We need the bottom side rail of a machine's upper frame. It bolts the frame to the stand below and locates the foot of a lift-off side door.

- Fits between two uprights of 30 mm square tube, 478.5 mm apart, and is welded to both.
- Measured from its front end: the stand has M6 threads under the rail's centreline at 70, 240 and 410 mm. The screws are cap heads, 10 mm across, put in from above.
- The door has two 12 mm pegs at 30 and 450 mm, 15 mm above the stand. They reach 9.5 mm past the uprights' outer face.
- The door weighs about 7 kg and rests on its pegs. It is pushed in by hand, partly blind.
- Left and right sides are both needed: 240 pieces a year.

Sawn 30 x 30 x 3 tube in S235 continues the uprights' section, so the welds meet wall to wall and the outer face is flush for the door.

Each screw passes a 6.6 mm hole in the lower wall and an 11 mm hole in the upper one. The 10 mm head drops through and clamps only the 3 mm lower wall, so tightening can't crush the tube. The head stays inside.

The peg holes are 13 mm, which leaves 0.5 mm all round for a door hung by hand. They go through both side walls, so the same rail works on either side of the machine. Its ends aren't alike, though: the rear holes lie 1.5 mm nearer to their end. Turned end for end, the rail misses the stand's threads, as the screws have only 0.3 mm all round, so its front end must be marked before it is welded in. Half the door, 35 N, on a 12 mm peg in a 3 mm wall is about 1 MPa of bearing pressure. The rail is powder coated after welding.

The part in build123d (millimetres):

```python
"""Sole rail. It lies along z, from its front end at z = 0; y points up, and the stand's top is at y = -15."""

from collections import Counter
from build123d import *

RIGHT = (1, 0, 0)
REAR = (0, 1, 0)
DOWN = (0, 0, -1)
UP = (0, 0, 1)
BOTH = (-1, 1)
CUT = Mode.SUBTRACT
CLEAR = {3: 3.4, 4: 4.5, 5: 5.5, 6: 6.6, 8: 9, 10: 11, 12: 13.5}
COUNTERBORE = {3: 6.5, 4: 8, 5: 10, 6: 11, 8: 15, 10: 18, 12: 20}
RIVET_NUTS = {5: (7, 9, 10), 6: (9, 11, 11)}
WIDTH, DEPTH, HEIGHT = 810, 960, 1700
SIDE = WIDTH / 2
SHEET, THICK_SHEET = 1.5, 2
DECK_Z = 800
PANEL_RETURN = 20
PEG_YS = (480, 900)
PEG_HOLE = 13
TOP_TUBE = 30
TUBE_WALL = 3
TUBE_CORNER = 4.5
FRAME_X = SIDE - PANEL_RETURN
FRAME_Y1 = DEPTH - SHEET
SHELF_Z = 1290
LATCH_RAIL_Z = 1430
ROOF_Z = HEIGHT - SHEET
WALL_Y = 420  # front face of the front upright
TOP_POST_X = FRAME_X - TOP_TUBE / 2
TOP_RAIL_HOLES = (520, 690, 860)
FILM_FRAME_T = 1.2
CLAMP_H = FILM_FRAME_T + 1
CLAMP_PIVOT = 4
WAVE_H = 0.8


def place(origin, z=UP, x=None):
    """A place with its z along a way; y points up where z lies level."""
    return Location(Plane(origin, x_dir=x or (RIGHT if z in (UP, DOWN) else Vector(UP).cross(Vector(z))), z_dir=z))


def point(at, *local):
    return tuple((at * Pos(*local)).position)


def heading(at, way):
    return tuple(round(v, 9) + 0 for v in (at * Pos(*way)).position - at.position)


def span(size, middle=0):
    return middle - size / 2, middle + size / 2


SOLE_RAILS, TOP_RAILS = ([place((s * TOP_POST_X, WALL_Y + TOP_TUBE, z - TOP_TUBE / 2), REAR) for z in zs for s in BOTH] for zs in ([DECK_Z + TOP_TUBE], [SHELF_Z, LATCH_RAIL_Z, ROOF_Z]))


class Bolts:
    """Like screws at one joint. The spots lie on the face of the tapped piece, way points into it, grip is what the heads clamp."""
    KINDS = {"Cap": "ISO4762", "Button": "ISO7380", "Shoulder": f"low-head shoulder screw {CLAMP_PIVOT} x {CLAMP_H + WAVE_H:g},"}
    every, count = [], Counter()

    def __init__(self, head, d, length, grip, way, spots, on=(Location(),)):
        self.head, self.d, self.length, self.grip, self.way = head, d, length, grip, heading(on[0], way)
        self.piece, self.standard = f"{head} screw M{d}x{length}", f"{self.KINDS[head]} M{d}x{length}"
        self.out = tuple(0 - v for v in self.way)
        self.faces = [place(point(at, *spot), self.out) for at in on for spot in spots]
        self.copies = [f"{self.piece}-{self.count[self.piece] + k + 1}" for k in range(len(self.faces))]
        self.count[self.piece] += len(self.faces)
        self.nut, self.nuts = None, {}
        self.every.append(self)

    def into(self, nut, wall, *holders):
        """A wall thinner than the screw's diameter carries nuts. The holders share them in turn."""
        self.nut, self.wall = nut, wall
        self.nuts = {f"{nut}-{self.count[nut] + k + 1}": holders[k * len(holders) // len(self.faces)] for k in range(len(self.faces))}
        self.count[nut] += len(self.faces)
        return self

    def in_tube(self, *tubes):
        return self.into(f"Rivet nut M{self.d}", TUBE_WALL, *tubes)

    def in_sheet(self, *sheets, t=THICK_SHEET):
        return self.into("Clinch nut", t, *sheets)

    def in_stainless(self, *sheets, t=THICK_SHEET):
        return self.into("Stainless clinch nut", t, *sheets)


TOP_FRAME_BOLTS = Bolts("Cap", 6, 16, TUBE_WALL, DOWN, [(s * TOP_POST_X, y, DECK_Z) for s in BOTH for y in TOP_RAIL_HOLES]).in_tube("Deck rail-1", "Deck rail-2")


def across(axis, at):
    return {"x": Plane.YZ.offset(at), "y": Plane.XZ.offset(-at), "z": Plane.XY.offset(at)}[axis]


def bores(axis, ends, d, spots=((0, 0),)):
    with Locations(across(axis, sum(ends) / 2)):
        with Locations(*spots):
            Cylinder(d / 2, max(ends) - min(ends), mode=CUT)


def drilled(piece, bolts, places, d, ends, countersink=0):
    """Holes at those screws of a joint that meet the piece; ends run from the joint's face toward the heads."""
    box = piece.part.bounding_box(optimal=False)
    near = lambda p: all(lo - 8 <= v <= hi + 8 for lo, v, hi in zip(box.min, p, box.max))
    spots = {tuple(round(v, 2) + 0 for v in spot.position): spot for at in places or [Location()] for face in bolts.faces if near((spot := at.inverse() * face).position)}
    if spots:
        with Locations(*[spot * Pos(0, 0, sum(ends) / 2) for spot in spots.values()]):
            Cylinder(d / 2, ends[1] - ends[0], mode=CUT)
        if countersink:
            with Locations(*spots.values()):
                Cone(d / 2, countersink / 2, (countersink - d) / 2, align=(Align.CENTER, Align.CENTER, Align.MAX), mode=CUT)


def cleared(piece, joints, *places, sunk=0):
    """Clearance holes, with counterbores that run up to sunk above the heads' seats."""
    for bolts in joints:
        drilled(piece, bolts, places, CLEAR[bolts.d], (0, bolts.grip))
        if sunk:
            drilled(piece, bolts, places, COUNTERBORE[bolts.d], (bolts.grip, bolts.grip + sunk))


def frame_tube(w, h, length, places, nutted=(), clears=()):
    with BuildPart() as tube:
        with BuildSketch():
            RectangleRounded(w, h, TUBE_CORNER)
            RectangleRounded(w - 2 * TUBE_WALL, h - 2 * TUBE_WALL, TUBE_CORNER - TUBE_WALL, mode=CUT)
        extrude(amount=length)
        for bolts in nutted:
            hole, head, _ = RIVET_NUTS[bolts.d]
            drilled(tube, bolts, places, hole, (-TUBE_WALL, 0), head)
        cleared(tube, clears, *places, sunk=h)
    return tube.part


TOP_RAIL_L = FRAME_Y1 - WALL_Y - 2 * TOP_TUBE

with BuildPart() as rail:
    add(frame_tube(TOP_TUBE, TOP_TUBE, TOP_RAIL_L, SOLE_RAILS, clears=[TOP_FRAME_BOLTS]))
    bores("x", span(TOP_TUBE), PEG_HOLE, [(0, y - SOLE_RAILS[0].position.Y) for y in PEG_YS])

result = rail.part
```
